This shaft carries a small fan's plastic rotor, level, at up to 2,500 rpm for five years. Datum: its tip, which runs on a plastic thrust pad; z points along the shaft toward the rotor.

- A magnet behind the pad must pull the shaft on to it with about 0.8 N.
- Sleeve: oil-soaked bronze, 3 mm bore, from z = 2.3 to 11.8. Play 0.01 to 0.05 mm.
- Split nylon washer: 2.5 mm hole, 0.5 thick, free to float between z = 1.6 and 2.3. It snaps over the tip at assembly, must stay loose in normal running, and must stop the rotor after 0.5 mm of lift.
- Hub: moulded round the shaft above z = 13.5; its outer face lies at z = 19. It must neither turn nor slip.

Forty thousand are needed each year.

The magnet needs a magnetic steel and the sleeve a hard journal. Hardened stainless 420 is both, and doesn't rust.

The journal is 2.97 mm in diameter, ground and polished, for 0.03 mm of play. The tip is domed with a radius of about 1.7 mm. It touches the pad near its centre, where rubbing speed and friction are least, and it spreads the washer on the way in.

The groove, 2.2 mm in diameter, runs from z = 1.3 to 2.5. It leaves the washer loose, free at both faces and with 0.3 mm of play in its hole. When the rotor lifts, the lower flank carries the washer up against the sleeve after 0.5 mm.

The last 4.2 mm are knurled to 3.2 mm for the hub. The shaft ends at 17.7 mm, under 1.3 mm of plastic. An automatic lathe turns it from thin bar, dome and groove included, before knurling, hardening and grinding; heading from wire couldn't form the groove.

The model, in FreeCAD:

```python
"""Shaft."""

import FreeCAD as App
import Part
from FreeCAD import Vector

SHAFT_D, SHAFT_L, KNURL_D, KNURL_L = 2.97, 17.7, 3.2, 4.2  # the hub is moulded round the knurl
SHAFT_NECK_D, SHAFT_NECK, SHAFT_TIP = 2.2, (1.3, 2.5), 0.9

r, neck, (low, high), knurl_z = SHAFT_D / 2, SHAFT_NECK_D / 2, SHAFT_NECK, SHAFT_L - KNURL_L
tip_r = (r**2 + SHAFT_TIP**2) / (2 * SHAFT_TIP)  # radius of the domed tip

tip = Part.makeCylinder(r, low).common(Part.makeSphere(tip_r, Vector(0, 0, tip_r)))

result = tip.multiFuse([
    Part.makeCylinder(neck, high - low, Vector(0, 0, low)),
    Part.makeCylinder(r, knurl_z - high, Vector(0, 0, high)),
    Part.makeCylinder(KNURL_D / 2, KNURL_L, Vector(0, 0, knurl_z)),
])
Part.show(result)
```
